Behind the working deck of a plating wet bench stands a raised box that hides the water supply. This part is its front: a splash wall that also holds up the rear of the deck.

- Datums: the deck's underside, and the bench's middle.
- The deck is 12.7 mm thick and butts against the part's front face.
- The box's lid has its underside 521 mm up.
- Two end panels, with outer faces 1,981 mm apart and inner faces 1,956 mm apart, support the part from behind and below.
- Three deck ribs end under its lower edge, at the middle and 914 mm to each side. A 45 kg basket, as it is set down, can put 500 N on the middle one.
- Two water couplings, 30 mm in diameter, pass through from behind, 44.7 mm up: one 920 mm left of the middle, one 25 mm right. Water on the deck should not run in round them.
- It is splashed with alkaline cleaner and dilute sulphuric acid at up to 50 °C.
- Make 20 a year.

A splash wall 521 mm high is also a very deep beam, and I use it as one. The basket on the middle rib bends it with 500 × 1,956 / 4 = 244,500 N·mm. The weakest section is beside the right coupling hole, where 12.7 mm sheet still has about 460,000 mm³ of section modulus, so the stress is about 0.5 MPa. The deck needs no leg at its rear.

The material is polypropylene sheet, for the acid and alkali and because it welds to a cabinet of the same plastic. The router cuts the outline and every hole from one side.

The coupling holes are 31.2 mm, which gives a 30 mm coupling 0.6 mm all round to slide through. Their lower edges lie 16 mm above the deck's surface, so water lying on the deck stays out.

The sheet is 1,981 mm long and covers the end panels' edges. Its two upright front edges are rounded to 5 mm. There are also one 32 mm hole and twenty 6.5 mm holes.

The model, in build123d:

```python
"""Riser front, lying on its back with the front face up: x runs to the right from the bench's middle, y up from the deck's underside.

The constants give heights from the bench's foot, and count y to the left.
"""

from collections import namedtuple
from build123d import *

ON_EDGE = (Align.CENTER, Align.MIN)
LENGTH = 1981
HEIGHT = 1448
SHEET = 12.7
EASE = 5
DECK_Z = 927
UNDER_DECK = DECK_Z - SHEET
UNDER_TOP = HEIGHT - SHEET
SMALL_HOLE = 6.5
HOLE_COLUMNS, HOLE_ROWS = (25, 330, 590, 895), (959, 1190, 1421)  # a ring of holes behind each tank
SERVICE_HOLE, SERVICE_Y, SPARE_Y, SERVICE_Z = 32, 435, -730, 1105
Size = namedtuple("Size", "od wall hub socket lay pitch thread")  # lay: a fitting's middle to its socket's floor
FILL = Size(21.3, 3.7, 30, 22, 14, 1.814, 14)  # 1/2 in
FILL_Y, FILL_Z = (920, -HOLE_COLUMNS[0]), HOLE_ROWS[0]
PIPE_PLAY = 1.2


def panel(width, height, thickness=SHEET, holes=(), align=ON_EDGE, eased_ends=False):
    with BuildPart() as p:
        with BuildSketch():
            Rectangle(width, height, align=align)
        extrude(amount=thickness)
        if eased_ends:
            fillet(p.edges().group_by(Axis.Z)[-1].filter_by(Axis.Y), EASE)
        for d, places in holes:
            with Locations(*places):
                Hole(d / 2)
    return p.part


feeds = [(-y, FILL_Z - UNDER_DECK) for y in FILL_Y]
rings = [(side * y, z - UNDER_DECK) for z in HOLE_ROWS for side in (-1, 1) for y in HOLE_COLUMNS
         if z != HOLE_ROWS[1] or y not in HOLE_COLUMNS[1:3]]
service, spare = [(-y, SERVICE_Z - UNDER_DECK) for y in (SERVICE_Y, SPARE_Y)]
holes = [(FILL.hub + PIPE_PLAY, feeds), (SERVICE_HOLE, [service]), (SMALL_HOLE, [spare, *[place for place in rings if place not in feeds]])]

result = panel(LENGTH, UNDER_TOP - UNDER_DECK, holes=holes, eased_ends=True)
```
